A drill sharpening jig has a tail stop on a slide, which the user moves to suit the drill's length. This part is the slide's rail. Distances run backward from R, the rear face of the zinc trough that carries it.

- The slide has an 8.2 mm square passage, 26.4 mm long. At its foremost place the passage ends 46.5 mm behind R. It must travel at least 60 mm back from there and come off the rear end.
- The slide must stay upright without further guides. An M6 screw presses on one side with 290 N to lock it.
- In front of R the trough has a boss 17 mm across, with 29 mm of depth, in which the rail is fixed for good.
- Load: 40 N backward, 20.5 mm above the rail's axis.
- Dry workshop; 20,000 a year.

Bright 8 mm square mild steel needs no machining along its length, leaves 0.2 mm of play in the passage and keeps the slide from turning. The stop's push bends it with 40 × 20.5 = 820 N mm. Over a section modulus of 85 mm³ that is under 10 MPa, so S235 will do.

The bar is sawn 144 mm long. Of that, 115.8 mm shows behind the trough, which gives the slide 69 mm of travel. The other 28.2 mm stands in the die while the trough is cast round it. A 4 mm cross hole in that part fills with zinc and keys the bar against pulling out.

The rear end is turned to a 30° chamfer, so the slide finds its way on. Blackening protects it without filling the clearance.

CAD program (CadQuery, mm):

```python
"""Bar. X runs forward along its axis; R, the trough's rear face, lies at x = -18.2."""

from math import radians, tan
import cadquery as cq

BAR = 8
BAR_FROM = -134
BAR_END_D = 6.6
BAR_CHAMFER = 30
BAR_TO, KEY_X, KEY_D = 10, 2, 4  # cast in and keyed by a cross hole

cone = (
    cq.Workplane("XY", origin=(BAR_FROM, 0, 0))
    .polyline([
        (0, 0),
        (0, BAR_END_D / 2),
        (3 * tan(radians(BAR_CHAMFER)), BAR_END_D / 2 + 3),
        (200, BAR_END_D / 2 + 3),
        (200, 0),
    ])
    .close()
    .revolve(360, (0, 0, 0), (1, 0, 0))
)

bar = (
    cq.Workplane("YZ", origin=(BAR_FROM, 0, 0))
    .rect(BAR, BAR)
    .extrude(BAR_TO - BAR_FROM)
    .intersect(cone)
    .faces(">Z")
    .workplane(origin=(KEY_X, 0, 0))
    .hole(KEY_D)
)

result = bar
```
